- A tool-change arm grips BT30 holders by their grooves. This piece keeps a holder from turning on the way, so that its drive slots arrive in line with the spindle's keys.
- Datum: the tool's axis, and z = 0 in the middle of the groove.
- Holder: drive slot 16.1 mm wide, its floor 16.3 from the axis. The rim below the groove has radius 23 and reaches from z = -4 to -8.4.
- Spindle: its two keys are 15.9 wide, with square edges at their lower ends, where the holder's slots come on.
- Arm: underside at z = -6, with a radial slot 15.9 wide and 2 deep that runs outward to the arm's edge at 31. It starts at the claw's sloping flank, which lies at radius 23.1 at the slot's floor and at 26.5 at the underside. One M4 thread lies 27.4 from the axis.
- The arm's axis lies 250 from the tool's, square to the slot. The arm swings onto the tool, with the key leading into the slot.
- Load: a 3 kg tool, 45 across, sped up at 218 rad/s², resists with ½ x 3 x 0.0225² x 218 = 0.17 N m.
- Coolant and fine chips. Each arm needs two, so 800 a year.

The load is tiny: 0.17 N m at about 20 mm is 8 N. Fit and wear decide the part.

- **Width:** 15.8 mm leaves 0.15 on each side in the holder's slot. A narrower key would let the tool turn further out of line. Even so, with the key's own play of (15.9 - 15.8) / 2 = 0.05 in the arm's slot, the holder's slots can stand 0.2 off, and the spindle's keys have only (16.1 - 15.9) / 2 = 0.1 on each side. A slot can land 0.1 on a key's square edge. The spindle's keys need 1 mm chamfers along both sides of their lower ends before the arm is used, to lead the slots on. Their designer is asked for them.
- **Reach:** its nose ends 17.2 mm from the tool's axis, 0.9 short of the slot's floor, so the groove and not the key locates the holder. It overlaps the rim by 23 - 17.2 = 5.8 mm.
- **Height:** 5 mm. The upper 2 mm lie in the arm's slot, whose walls stop the key from turning on its single screw. The whole height covers the holder's rim below the groove.
- **Corners:** 4.5 mm radii at the nose lead it into the slot; the outer two corners have 1.5 mm. The sides of the slot's mouth lie 21.54 from the tool's axis. With 1.5 mm at the nose too, the key's flanks would begin at 17.2 + 1.5 = 18.7. As the arm swings in, the flank nearer its axis would move (21.54² - 18.7²) / (2 x 242) = 0.24 sideways, and has 0.15. The key would catch the slot's edge by 0.09, and by 0.19 on a holder that is clamped 0.1 off against the spindle's keys. With 4.5 mm its flanks begin at 17.2 + 4.5 = 21.7, outside the slot's mouth, and the corners pass with about 0.15 to spare. That covers the holder's 0.1 and the key's 0.05 in the arm's slot.

A separate key can be replaced when worn, without a new arm. It is milled from flat alloy steel bar, hardened against the holders' hard slots, and blackened.

The model, in OpenSCAD:

```openscad
// Claw key.
// It enters a drive slot of the BT30 holder, which then stays in line with the spindle's keys.

$fn = 96;

CLEARANCE = 4.5;  // M4
CLAW_R = 31;
CLAW_KEY_UNDER = -9;
CLAW_KEY_SEAT = -4;
CLAW_KEY_SCREW_X = -27.4;
eps = 0.01;

module block(x0, x1, y0, y1, z0, z1, r = 0) {
    translate([0, 0, z0])
        linear_extrude(z1 - z0)
            offset(r) offset(delta = -r)
                translate([x0, y0]) square([x1 - x0, y1 - y0]);
}

module claw_key() {
    difference() {
        intersection() {
            block(-CLAW_R, -17.2, -7.9, 7.9, CLAW_KEY_UNDER, CLAW_KEY_SEAT, r = 1.5);
            block(-2 * CLAW_R, -17.2, -7.9, 7.9, CLAW_KEY_UNDER, CLAW_KEY_SEAT, r = 4.5);  // rounds the nose, which swings into the slot on an arc
        }
        translate([CLAW_KEY_SCREW_X, 0, CLAW_KEY_UNDER - eps])
            cylinder(d = CLEARANCE, h = CLAW_KEY_SEAT - CLAW_KEY_UNDER + 2 * eps);
    }
}

claw_key();
```
